Standing body of a flat joint motor whose rotor turns round it. z runs from the output face toward the machine, x toward the sockets; mm.
- Bearings: outer rings 24 x 5, facing sides at z 9.96 and 16.04; 280 N on the output face, axial or across.
- Wound core: bore 33.6, z 5.65 to 15.8, half-round inward tab, radius 1.425, centred at y -17.4. Coils reach radius 24.7, z 17.3.
- Rotor rim: 58 across, ends at z 17.5.
- Board: underside z 24.6, M2 screws on a 27 square entering 2.8, 5.4 holes on a 20 square.
- Cover: bore 46, rim z 21, floor z 28, M2 screws at y ±21.5 ending at z 18.5.
- Machine: M2.5 screws on the 20 square, through the cover's floor, to z 21.
- Lead sleeves, 2.4 across: (-5.2, -20.4), (0.3, -17.4), (5.8, -20.4), (-6, 20).
- Heat: 17 W to the machine.
- 1,500 a year.

Heat and bearing alignment decide this part. I turn it from 6061-T6 bar, which conducts well and needs no die, and cut both bearing seats in one chucking so that they share an axis. They are 23.985, N7, on either side of a ledge that takes thrust both ways.

The tube is 33.54, which leaves a glue gap in the core, and a 35 shoulder stops the core at z 15.8. A 3 mm round keyway takes its tab. The flange starts at z 18, 0.5 behind the rotor, and a recess to 18.5 leaves 1.2 behind the coils.

Four 5 mm posts pass through the board to z 28, where the machine's screws clamp the cover onto them. Their edges are broken by only 0.1 to keep contact area. Pillars beside them carry the board. A 45.94 spigot centres the cover, with gaps for its screws and the leads. The lead holes are 2.2, so they grip the sleeves.

The part in CadQuery (millimetres):

```python
"""Base."""

import math
import cadquery as cq

MOTOR_D = 58
ROTOR_L = 17.5
RUNNING_GAP = 0.5  # between the turned faces; coats, the front bearing's width and the ring's press fit take a part of it
FLANGE_FRONT = ROTOR_L + RUNNING_GAP
FLANGE_REAR = 21
FLANGE_CHAMFER = 1
COVER_D = 49
MOTOR_L = 29
EDGE = 0.5  # chamfer round the tube's front end
SEAM = 0.1  # edge break on each side of a seam
LEAD_IN = 0.3
MOUTH = 0.1  # countersink of a tapped hole, a side
BEARING_D = 24
BEARING_W = 5
SEAT_D, LEDGE_BORE = BEARING_D - 0.015, 22  # N7
FRONT_BEARING, REAR_BEARING = 5, FLANGE_REAR - BEARING_W  # front faces of the inner rings
SPACER_FRONT = FRONT_BEARING + BEARING_W
PRELOAD = 0.04  # each inner ring is drawn in so far; the spacer is picked in steps of 0.01 to give the pair about 30 N
LEDGE_FRONT, LEDGE_REAR = SPACER_FRONT - PRELOAD, REAR_BEARING + PRELOAD
STACK_REAR = 15.8
CORE_BORE = 33.6
KEY_D = 3
KEY_R = 17.4
KEY_ANGLE = -90
TUBE_D = CORE_BORE - 0.06  # glue gap
STACK_SHOULDER_D = 35
RECESS_D, RECESS_Z = 54, 18.5  # room behind the coils: 1.2 at the least
ENTRY_D, ENTRY_Z = 24.2, FLANGE_REAR - LEAD_IN  # the rear bearing passes through this to its seat
POCKET_D, POCKET_CORNER = 43, 2.5
COVER_BORE = 46
COVER_SPIGOT_D, COVER_SPIGOT_END = COVER_BORE - 0.06, 22
SPIGOT_GAP = 16  # clears the cover's bosses and the leads
MOUNT_SQUARE, MOUNT_THREAD, MOUNT_DEPTH = 20, 2.5, 8  # depth from the rear face; screws tightened to 0.7 N m put 120 MPa on the posts
POST_D = 5
BOARD_SCREW_SQUARE, SCREW_THREAD, BOARD_THREAD_DEPTH = 27, 2, 3.6
LEAD_HOLE_D = 2.2
COVER_FLOOR = MOTOR_L - 1
COVER_SCREW_PCD = 43
BOARD_Z = 24.6
BRIDGES = [(-6.3, -15.8), (-0.8, -12.8), (4.7, -15.8)]
PHASE_PADS = [(x + 1.1, y - 4.6) for x, y in BRIDGES]
BEAD_LEADS_AT = (-6, 20)


def polar(radius, angle):
    return radius * math.cos(math.radians(angle)), radius * math.sin(math.radians(angle))


def square(side):
    return [(i * side / 2, j * side / 2) for i, j in ((1, 1), (-1, 1), (-1, -1), (1, -1))]


POSTS = square(MOUNT_SQUARE)
BOARD_SCREWS = square(BOARD_SCREW_SQUARE)
POST_R, BOARD_SCREW_R = math.hypot(*POSTS[0]), math.hypot(*BOARD_SCREWS[0])
COVER_SCREWS = [(0, COVER_SCREW_PCD / 2), (0, -COVER_SCREW_PCD / 2)]
LEAD_HOLES = [*PHASE_PADS, BEAD_LEADS_AT]
TAP_DRILL = {2: 1.6, 2.5: 2.05, 3: 2.5, 10: 9}
PITCH = {2: 0.4, 2.5: 0.45, 3: 0.5, 10: 1}


def level(z):
    return cq.Workplane("XY", origin=(0, 0, z))


# The section of the turned piece, as (diameter, z)
section = [
    (SEAT_D, FRONT_BEARING + LEAD_IN), (SEAT_D + 2 * LEAD_IN, FRONT_BEARING),
    (TUBE_D - 2 * EDGE, FRONT_BEARING), (TUBE_D, FRONT_BEARING + EDGE),
    (TUBE_D, STACK_REAR), (STACK_SHOULDER_D, STACK_REAR),
    (STACK_SHOULDER_D, RECESS_Z), (RECESS_D, RECESS_Z), (RECESS_D, FLANGE_FRONT),
    (MOTOR_D - 2 * SEAM, FLANGE_FRONT), (MOTOR_D, FLANGE_FRONT + SEAM),
    (MOTOR_D, FLANGE_REAR - FLANGE_CHAMFER), (MOTOR_D - 2 * FLANGE_CHAMFER, FLANGE_REAR),
    (COVER_SPIGOT_D, FLANGE_REAR),
    (COVER_SPIGOT_D, COVER_SPIGOT_END - LEAD_IN), (COVER_SPIGOT_D - 2 * LEAD_IN, COVER_SPIGOT_END),
    (ENTRY_D, COVER_SPIGOT_END), (ENTRY_D, FLANGE_REAR), (SEAT_D, ENTRY_Z),
    (SEAT_D, LEDGE_REAR), (LEDGE_BORE, LEDGE_REAR), (LEDGE_BORE, LEDGE_FRONT), (SEAT_D, LEDGE_FRONT),
]
base = (
    cq.Workplane("XZ")
    .polyline([(d / 2, z) for d, z in section])
    .close()
    .revolve(360, (0, 0), (0, 1))
)

# Four pockets between the pillars
spokes = (
    level(FLANGE_REAR)
    .polarArray((POST_R + POCKET_D) / 2, 45, 360, 4)
    .slot2D(POCKET_D - POST_R + POST_D, POST_D)
    .extrude(MOTOR_L)
)
pockets = (
    level(FLANGE_REAR)
    .circle(POCKET_D / 2)
    .extrude(MOTOR_L)
    .cut(spokes)
    .edges("|Z")
    .filter(lambda e: math.hypot(e.Center().x, e.Center().y) > POCKET_D / 2 - 0.1 and abs(e.Center().y) > POST_D)
    .fillet(POCKET_CORNER)
)
spigot_gaps = level(FLANGE_REAR).pushPoints(COVER_SCREWS).rect(SPIGOT_GAP, COVER_D - POCKET_D).extrude(MOTOR_L)
base = base.cut(pockets.union(spigot_gaps))

# Pillars under the board, and the mounting posts that pass through it to the cover's floor
pillars = (
    level(COVER_SPIGOT_END)
    .polarArray((POST_R + BOARD_SCREW_R) / 2, 45, 360, 4)
    .slot2D(BOARD_SCREW_R - POST_R + POST_D, POST_D)
    .extrude(BOARD_Z - COVER_SPIGOT_END)
)
posts = level(BOARD_Z).pushPoints(POSTS).circle(POST_D / 2).extrude(COVER_FLOOR - BOARD_Z)
base = base.union(pillars).union(posts, clean=False)
base = base.faces(">Z").edges().chamfer(SEAM)  # no more, since the cover is clamped on these ends
base = base.cut(level(FLANGE_REAR).circle(ENTRY_D / 2).extrude(MOTOR_L), clean=False)

blind = ((POSTS, COVER_FLOOR, MOUNT_THREAD, MOUNT_DEPTH - (MOTOR_L - COVER_FLOOR)), (BOARD_SCREWS, BOARD_Z, SCREW_THREAD, BOARD_THREAD_DEPTH))
for holes, z, thread, depth in (*blind, (COVER_SCREWS, FLANGE_REAR, SCREW_THREAD, FLANGE_REAR - RECESS_Z)):
    base = base.copyWorkplane(level(z)).pushPoints(holes).cskHole(thread, thread + 2 * MOUTH, 90, depth, clean=False)
for holes, z, thread, depth in blind:
    room = level(z - depth - 2 * PITCH[thread]).pushPoints(holes).circle(TAP_DRILL[thread] / 2).extrude(2 * PITCH[thread])
    base = base.cut(room, clean=False)  # room under the tap

lead_holes = level(RECESS_Z).pushPoints(LEAD_HOLES).circle(LEAD_HOLE_D / 2).extrude(FLANGE_REAR - RECESS_Z)
key = level(0).pushPoints([polar(KEY_R, KEY_ANGLE)]).circle(KEY_D / 2).extrude(RECESS_Z)
base = base.cut(lead_holes, clean=False).cut(key, clean=False)

result = base
```
